A small gear pump meters resin at 25 bar, with relief at 32 bar. This piece closes the end of its gear chamber. Positions are from the drive axis, with the joint face as datum.

- The chamber plate is round, 86 mm across, centred at (0, -15). Its two pockets are 32.6 mm across, at (0, 0) and (0, -30). Suction and delivery are 12 mm holes through it at (±11, -15), open towards this piece.
- The 12 mm drive shaft reaches 11 mm past the joint in a bush of 14 mm outside diameter, 10 mm long.
- A fixed 11.97 mm idler pin reaches 8 mm past the joint.
- Two 10 mm locating sleeves stand 5 mm proud at (-29, 4) and (29, -34).
- Four M6 screws pass at (±29, 4) and (±29, -34), two of them through the sleeves.
- The gears, of module 1.25, run against the face with 0.03 mm total end play.
- Liquid shut in between meshing teeth must escape.
- No leakage outward. 240 a year.

With 0.03 mm of end play, the face is a bearing surface and part of the metering. I turn and bore an 86 mm disc from 420 stainless, harden the area under the gears by induction, then grind the face.

The seats for bush, pin and sleeves are ground after hardening, to H6 and 0.01 mm of position, because they set how the gears mesh. The bush seat is 14 mm by 12 deep, which leaves 1 mm beyond the shaft's end. The pin seat is 12 mm by 9 deep.

An O-ring groove, 2.7 x 1.5 mm, runs round both pockets and inside the screws. A 2 mm cord is squeezed by a quarter. At 32 bar the sealed area of about 2,550 mm² pushes with 8.2 kN, or 2 kN a screw. The disc is 18 mm thick, so 6 mm remains behind the bush.

Two 8 mm recesses, 1.5 deep, let trapped liquid out on either side of the mesh. The 3.5 mm land between them keeps suction and delivery apart.

The part in CadQuery (millimetres):

```python
"""Pump cover."""

import cadquery as cq

SIDES = (-1, 1)


def corners(u, v, u0=0, v0=0):
    return [(u0 + a * u, v0 + b * v) for a in SIDES for b in SIDES]


CLEAR = {3: 3.4, 4: 4.5, 5: 5.5, 6: 6.6, 8: 9, 12: 12.5}
LEAD_IN = 0.5
MODULE = 1.25
TEETH = 24
CENTRES = MODULE * TEETH
PUMP_MID = -CENTRES / 2
AXLES = [(0, 0), (0, -CENTRES)]
ROUND_D = 86
COVER_T = 18
PLATE_RING_R = 20.5
PLATE_GROOVE = (2.7, 1.5)
SHAFT_D = 12
PUMP_BUSH = (12, 14, 10)
STACK_SCREWS = corners(29, 19, 0, PUMP_MID)
DOWELLED = STACK_SCREWS[1:3]
RELIEF_D, RELIEF_LAND = 8, 3.5  # two recesses let out what the meshing teeth shut in


def bored(body, spots, d, depth):
    """Flat-floored holes from the top face, each with a 45 degree lead-in."""
    return body.pushPoints(spots).cskHole(d, d + 2 * LEAD_IN, 90, depth)


cover = cq.Workplane("XY").moveTo(0, PUMP_MID).circle(ROUND_D / 2).extrude(-COVER_T)

# plate groove
cover = (
    cover
    .moveTo(0, PUMP_MID)
    .slot2D(CENTRES + 2 * PLATE_RING_R + PLATE_GROOVE[0], 2 * PLATE_RING_R + PLATE_GROOVE[0], 90)
    .moveTo(0, PUMP_MID)
    .slot2D(CENTRES + 2 * PLATE_RING_R - PLATE_GROOVE[0], 2 * PLATE_RING_R - PLATE_GROOVE[0], 90)
    .cutBlind(-PLATE_GROOVE[1])
)

cover = bored(cover, AXLES[:1], PUMP_BUSH[1], 12)
cover = bored(cover, AXLES[1:], SHAFT_D, 9)
cover = bored(cover, DOWELLED, 10, 7)

cover = (
    cover
    .pushPoints(STACK_SCREWS)
    .hole(CLEAR[6])
    .pushPoints([(s * (RELIEF_D + RELIEF_LAND) / 2, PUMP_MID) for s in SIDES])
    .circle(RELIEF_D / 2)
    .cutBlind(-1.5)
)

result = cover
```
